- Main upright plate beside a combat robot's throwing arm; two share a 30 kN ram load between floor and hinge.
- Coordinates (y rearward from the deck's front crease, z from the floor), mm.
- Edges: floor plate z 36 from y -266 rearward, rear wall y 408, deck frame z 357, front slope z = 363 + 0.9y.
- Drive: M16 axle (220, 100), sliding 6 in line with the bearing; bearing spigot 44 at (67.4, 116.8), three M6 on 60, one on top; motor posts, 10 mm spigots, 104 square about (67.4, 270.4); web tabs 3 × 40 at y -1.5 and 341.5, z 96.
- Gas: 133 bottle in a 4 mm liner at (325, 239); two 10 mm post spigots, 166 apart, leaning 22° forward; manifold M6 (267, 328 ± 12).
- 16 mm lock bar (-134, 199), (307.5, 341); M16 rope bolt (-200, 70); cable grommet 50 at (300, 126); access for the ram's 25 mm pin and its 30 mm washers (135, 68).
- M4 screws: controller (195 ± 41, 280 ± 29); straps (-85, 72 and 146), slots ±56, 25 wide.
- Two a year.

Nearly everything in the robot locates on this plate, so hole positions matter more than form. I laser-cut it from 4 mm S355 in one flat outline, 670 mm long and 321 mm high. Laser cutting puts axle, bearing, posts and lock bar in one setting; only the small M4 holes are drilled and tapped afterwards.

All features go straight through, so the same plate serves on either side. The axle hole is a 16.5 mm slot with 6 mm of travel along the chain line. Post and tab openings have 0.2 mm of play, so the welded parts place themselves. The lock holes are 17.5 mm, for a 16 mm bar that must go in by hand.

Nine rounded windows take out weight between the load paths. The bottle's 141 mm hole leaves only 12.5 mm to the rear edge. That strip relies on the rear wall welded along it. Above the hole about 32 mm of plate remains where the upper lock hole cuts through.

The model, in FreeCAD:

```python
"""Bulkhead, drawn lying flat: the model's x is the brief's y, its y is the brief's z, and its z is the thickness."""

import math
import FreeCAD as App
import Part
from FreeCAD import Vector


def sin(degrees):
    return math.sin(math.radians(degrees))


def cos(degrees):
    return math.cos(math.radians(degrees))


def polar(radius, degrees, centre=(0, 0)):
    return centre[0] + radius * cos(degrees), centre[1] + radius * sin(degrees)


def pitch_circle(diameter, count, start=0, centre=(0, 0)):
    return [polar(diameter / 2, start + 360 * k / count, centre) for k in range(count)]


def grid(xs, ys):
    return [(x, y) for x in xs for y in ys]


SIDES = (1, -1)  # rear, front: the strap slots behind and ahead of the battery
CLEAR = {3: 3.4, 4: 4.5, 5: 5.5, 6: 6.6, 8: 9, 10: 11, 16: 16.5}
THIN = 2
SHEET = 3
PLATE = 4
THICK = 6
POD_L = 410
DECK_Z = 365
UNDER_DECK = DECK_Z - THIN
HEEL_Y = -262
BASE_Z = 36
BULKHEAD_T = PLATE
REAR_T = THIN
REAR_Y = POD_L - REAR_T
FRAME_Z = UNDER_DECK - THICK
BULKHEAD_NOSE_Z = 116
FRAME_Y = 8
BULKHEAD_WINDOWS = [[(-224, 100), (-158, 100), (-158, 180), (-224, 124)], [(-128, 86), (-42, 86), (-42, 132), (-128, 132)],
                    [(-112, 164), (-6, 164), (-6, 318), (-112, 224)], [(34, 166), (101, 166), (101, 336), (34, 336)],
                    [(136, 128), (262, 128), (238, 226), (136, 226)], [(354, 54), (392, 54), (392, 146), (354, 146)],
                    [(168, 246), (222, 246), (222, 336), (168, 336)], [(14, 50), (48, 50), (48, 76), (14, 96)], [(248, 50), (328, 50), (328, 88), (248, 88)]]
WINDOW_R = 8
WEB_H = 120
WEB_YS = (0, 340)
WEB_TAB = 40
SLOT_PLAY = 0.2
GROMMET_AT, GROMMET_D, TOOL_WAY_D = (300, 126), 50, 34
ARM_TOP = 447
KNEE_Y = 40
ARM_SLOPE = 47
HINGE_Y = 345
HINGE_Z = 380
HINGE = (HINGE_Y, HINGE_Z)
TETHER_DOWN = (300, 42)
ANCHOR = (-200, 70)
ANCHOR_D = 16
LOCK_HOLE_D = 17.5
HORN_REACH = 54
HORN_ANGLE = 268
PROPPED = 42
PROP_AT = polar(HORN_REACH, HORN_ANGLE - PROPPED, HINGE)
RAM_Y = 135
RAM_Z = 68
BOTTLE_AT = (325, 239)
BOTTLE_HOLE_D = 141
KEEPER_PITCH = 166
KEEPER_TURN = 22
KEEPER_POSTS = pitch_circle(KEEPER_PITCH, 2, 90 + KEEPER_TURN, BOTTLE_AT)
MANIFOLD_AT = (267, 328)
MANIFOLD_SCREWS = [(0, -12), (0, 12)]
WHEEL_D = 200
AXLE_Y, AXLE_Z = 220, WHEEL_D / 2
CENTRES = 153.52
LAY_RISE = 6.3
AXLE = (AXLE_Y, AXLE_Z)
LAY = polar(CENTRES, 180 - LAY_RISE, AXLE)
MOTOR = polar(CENTRES, 90, LAY)
POST_PITCH = 104
POST_SPIGOT_D = 10
POSTS = grid((-POST_PITCH / 2, POST_PITCH / 2), (-POST_PITCH / 2, POST_PITCH / 2))
HOUSING_SPIGOT_D = 44
HOUSING_PCD = 60
AXLE_SLOT = 6  # the axle slides to tension the second chain
PACK_L = 110
PACK_Y = -85
BELT_W, BELT_T, BELT_ZS = 25, 1.2, (72, 146)
BELT_SCREWS = grid([PACK_Y], BELT_ZS)
ESC_AT = (195, 280)
ESC_SCREWS = grid((-41, 41), (-29, 29))


def outline(*points):
    """A closed polygon, as thick as the bulkhead."""
    corners = [Vector(x, y, 0) for x, y in points]
    face = Part.Face(Part.makePolygon(corners + corners[:1]))
    return face.extrude(Vector(0, 0, BULKHEAD_T))


def holes(diameter, centres):
    return [Part.makeCylinder(diameter / 2, BULKHEAD_T, Vector(x, y, 0)) for x, y in centres]


def shifted(points, by):
    return [(x + by[0], y + by[1]) for x, y in points]


def window(points):
    opening = outline(*points)
    corners = [e for e in opening.Edges if e.BoundBox.ZLength > BULKHEAD_T / 2]
    return opening.makeFillet(WINDOW_R, corners)


def slot(centre, separation, width, angle):
    """A round-ended slot, its length measured between the centres of its ends."""
    a, r = separation / 2, width / 2
    wire = Part.Wire([
        Part.LineSegment(Vector(-a, -r, 0), Vector(a, -r, 0)).toShape(),
        Part.Arc(Vector(a, -r, 0), Vector(a + r, 0, 0), Vector(a, r, 0)).toShape(),
        Part.LineSegment(Vector(a, r, 0), Vector(-a, r, 0)).toShape(),
        Part.Arc(Vector(-a, r, 0), Vector(-a - r, 0, 0), Vector(-a, -r, 0)).toShape(),
    ])
    opening = Part.Face(wire).extrude(Vector(0, 0, BULKHEAD_T))
    opening.rotate(Vector(0, 0, 0), Vector(0, 0, 1), angle)
    opening.translate(Vector(centre[0], centre[1], 0))
    return opening


def on_arm(down, depth):
    """So far down the arm's slope from its knee, and so deep under its outer face."""
    return polar(depth, ARM_SLOPE - 90, polar(-down, ARM_SLOPE, (KNEE_Y, ARM_TOP)))


TETHER_AT = on_arm(*TETHER_DOWN)
HOUSING_SCREWS = pitch_circle(HOUSING_PCD, 3, 90, LAY)
BELT_YS = [PACK_Y + s * (PACK_L + BELT_T) / 2 for s in SIDES]

bulkhead = outline((HEEL_Y, BASE_Z), (REAR_Y, BASE_Z), (REAR_Y, FRAME_Z), (FRAME_Y, FRAME_Z), (HEEL_Y, BULKHEAD_NOSE_Z))

openings = [window(points) for points in BULKHEAD_WINDOWS]
openings += holes(BOTTLE_HOLE_D, [BOTTLE_AT])
openings += holes(GROMMET_D, [GROMMET_AT])
openings += holes(HOUSING_SPIGOT_D + 0.2, [LAY])
openings += holes(CLEAR[6], HOUSING_SCREWS + shifted(MANIFOLD_SCREWS, MANIFOLD_AT))
openings.append(slot(AXLE, AXLE_SLOT, CLEAR[16], -LAY_RISE))
openings += holes(POST_SPIGOT_D + SLOT_PLAY, shifted(POSTS, MOTOR) + KEEPER_POSTS)
openings += holes(CLEAR[ANCHOR_D], [ANCHOR])
openings += holes(LOCK_HOLE_D, [TETHER_AT, PROP_AT])
openings += holes(TOOL_WAY_D, [(RAM_Y, RAM_Z)])  # for the reamer and the ram's base pin
tab_l, tab_w = SHEET + SLOT_PLAY, WEB_TAB + SLOT_PLAY
for x, y in grid((WEB_YS[0] - SHEET / 2, WEB_YS[1] + SHEET / 2), [BASE_Z + WEB_H / 2]):
    openings.append(Part.makeBox(tab_l, tab_w, BULKHEAD_T, Vector(x - tab_l / 2, y - tab_w / 2, 0)))  # for the drive webs' tabs
openings += holes(4, shifted(ESC_SCREWS, ESC_AT) + BELT_SCREWS)  # tapped M4
openings += [slot(at, BELT_W, BULKHEAD_T, 90) for at in grid(BELT_YS, BELT_ZS)]  # for the battery straps

result = bulkhead.cut(openings)
Part.show(result)
```
